We need 6,000 sliding jaws a year for air grippers, each carrying a finger. Radii from the gripper's axis, jaw closed; heights from its sole.

Each slides 2 mm outward in a 10 x 4.7 mm T-slot with a 6.05 mm gap above. A cover flush with the housing lies at 6.5–8 mm, notched 6.6 mm wide outside 5.6 mm radius.

A wedge rib drives it both ways, with 220 N axially: 5.6 mm wide, 2.52 mm thick, on a 2.6 mm web, with 2.6 mm of room behind the rib, square to its slope. Its outer face leans inward at 35° from the axis and would meet the sole at 9.7 mm, but the rib's tip is cut off upright at 8.8 mm. The rib spans −1 to 2.9 mm and rises 3 mm. In assembly the jaw slides in from outside under the lifted wedge, whose rib then drops into it.

The finger needs a 6 mm h9 tongue, a 2 mm cross key and two M3 screws 7 mm apart. It brings 39 N at 31 mm height. Two more jaws sit at 120°. Limit: 20 mm radius.

The jaw slides under a tilting load and is pushed and pulled over a small area, so it is 16MnCr5, milled from flat bar, case-hardened and ground where it runs.

- **Foot:** 9.7 × 4.62 mm, leaving 0.08 mm of height play. It starts 2.9 mm from the axis, where the three closed jaws still clear each other.
- **Neck:** 5.97 mm wide, so one ground width guides the jaw and locates the finger. Undercuts 0.2 mm deep at its root let the wheel run out.
- **Drive slot:** a T at 35°, 2.6 mm deep for 0.08 mm of play. It is 6.5 mm wide, so the rib stays clear of the unground corners. Its lips leave 3.2 mm for the web.
- **Nose:** reaches in to 5.6 mm radius under the cover and up to 6.3 mm, because the raised rib pushes as high as 5.9 mm.
- **Top:** at 11 mm, 3 mm above the housing, with the key slot midway between the M3 holes.

The model, in CadQuery:

```python
"""Jaw."""

from math import cos, radians, sin
import cadquery as cq

SLOPE = 35  # of the drive slot, from the axis
JAW_PLAY = 0.08  # of a jaw in its slot, before anodising and phosphating
EDGE = 0.2
LEAD_IN = 0.3
SLOT_H = 4.7
NECK_W = 5.97  # 6 h9 locates the finger
BORE = 20
JAW_IN, JAW_OUT = 6, 18
JAW_H = 11
FOOT_W = 9.7
FOOT_H = SLOT_H - JAW_PLAY
PAD_CHAMFER = 0.4
JAW_CORNER = 0.4
NECK_CORNER = 0.3
UNDERCUT, UNDERCUT_H = 0.2, 0.6  # run-out for the grinding wheel at the neck's sharp root
KEY_X = (JAW_IN + JAW_OUT) / 2
KEY_W, KEY_DEPTH = 2, 2  # 2 H9 cross slot for the finger's key
FINGER_PITCH = 7
FINGER_X = (KEY_X - FINGER_PITCH / 2, KEY_X + FINGER_PITCH / 2)
FINGER_THREAD = 3
FINGER_THREAD_DEPTH, FINGER_DRILL, FINGER_DRILL_DEPTH = 5, 2.5, 6
FOOT_IN = 2.9
NOSE_X, NOSE_H = 5.6, 6.3  # a ledge below the cover, which stops on the tip of the wedge's rib in assembly
HOOK_X = 9.8  # the slot's back, at the jaw's sole
HOOK_T = 2.6  # a grinding wheel passes through the jaw's slot, and through the grooves behind the wedge's rib
LIP_T = 2
HOOK_SLOT_W, LIP_GAP = 6.5, 3.2  # the rib keeps clear of the slot's unground corners
DRILL_POINT = 140


def point_length(d):
    """Length of a twist drill's point."""
    return d / 2 * cos(radians(DRILL_POINT / 2)) / sin(radians(DRILL_POINT / 2))


def blind_hole(d, depth, drill, drill_depth):
    """A tapped or reamed hole with its chamfer and the drill's point, down from z = 0."""
    return (
        cq.Workplane("XZ")
        .polyline([(0, 0), (0, -drill_depth - point_length(drill)), (drill / 2, -drill_depth), (drill / 2, -depth),
                   (d / 2, -depth), (d / 2, -EDGE), (d / 2 + EDGE, 0)])
        .close()
        .revolve(360, (0, 0, 0), (0, 1, 0))
    )


def hook_plane(z):
    """The back of a jaw's sloping slot, with the jaw's sole at z: x runs down the slope, z out of the wedge."""
    down = (sin(radians(SLOPE)), 0, -cos(radians(SLOPE)))
    out = (cos(radians(SLOPE)), 0, sin(radians(SLOPE)))
    return cq.Plane(origin=(HOOK_X, 0, z), xDir=down, normal=out)


# Foot, with its edges broken
jaw = (
    cq.Workplane("XY", origin=(FOOT_IN, 0, 0))
    .box(JAW_OUT - FOOT_IN, FOOT_W, FOOT_H, centered=(False, True, False))
    .edges("|Z").fillet(JAW_CORNER)
    .faces("<Z").edges().chamfer(LEAD_IN)
)
jaw = jaw.cut(
    cq.Workplane("XZ").center(FOOT_IN, FOOT_H).polygon(4, 2 * LEAD_IN).extrude(FOOT_W, both=True)
)

# Neck and nose
for inner, top in ((JAW_IN, JAW_H), (NOSE_X, NOSE_H)):
    jaw = jaw.union(
        cq.Workplane("XY", origin=(inner, 0, FOOT_H))
        .box(JAW_OUT - inner, NECK_W, top - FOOT_H, centered=(False, True, False))
        .edges("|Z").fillet(NECK_CORNER)
    )

# Along both sides: the undercut at the neck's root, and the chamfers of wing and pads
jaw = jaw.cut(
    cq.Workplane("YZ")
    .pushPoints([(side * NECK_W / 2, FOOT_H + UNDERCUT_H / 2) for side in (-1, 1)])
    .rect(2 * UNDERCUT, UNDERCUT_H)
    .extrude(JAW_OUT)
)
for width, height, size in ((FOOT_W, FOOT_H, LEAD_IN), (NECK_W, JAW_H, PAD_CHAMFER)):
    jaw = jaw.cut(
        cq.Workplane("YZ")
        .pushPoints([(-width / 2, height), (width / 2, height)])
        .polygon(4, 2 * size)
        .extrude(JAW_OUT)
    )

# Two pads, the cross slot between them, and the finger's holes
jaw = jaw.cut(
    cq.Workplane("XY", origin=(KEY_X, 0, JAW_H - KEY_DEPTH))
    .box(KEY_W, FOOT_W, KEY_DEPTH, centered=(True, True, False))
)
jaw = jaw.cut(
    cq.Workplane("XZ")
    .pushPoints([(x, JAW_H) for x in (JAW_IN, KEY_X - KEY_W / 2, KEY_X + KEY_W / 2, JAW_OUT)])
    .polygon(4, 2 * EDGE)
    .extrude(NECK_W, both=True)
)
finger_hole = blind_hole(FINGER_THREAD, FINGER_THREAD_DEPTH, FINGER_DRILL, FINGER_DRILL_DEPTH)
for x in FINGER_X:
    jaw = jaw.cut(finger_hole.translate((x, 0, JAW_H)))

# Sloping T-slot in the inner end
back = hook_plane(0)
for depth, thickness, width in ((0, HOOK_T, HOOK_SLOT_W), (HOOK_T, LIP_T, LIP_GAP), (HOOK_T + LIP_T, JAW_H, BORE)):
    jaw = jaw.cut(
        cq.Workplane(back).workplane(offset=-depth).rect(2 * JAW_H, width).extrude(-thickness)
    )

result = jaw
```
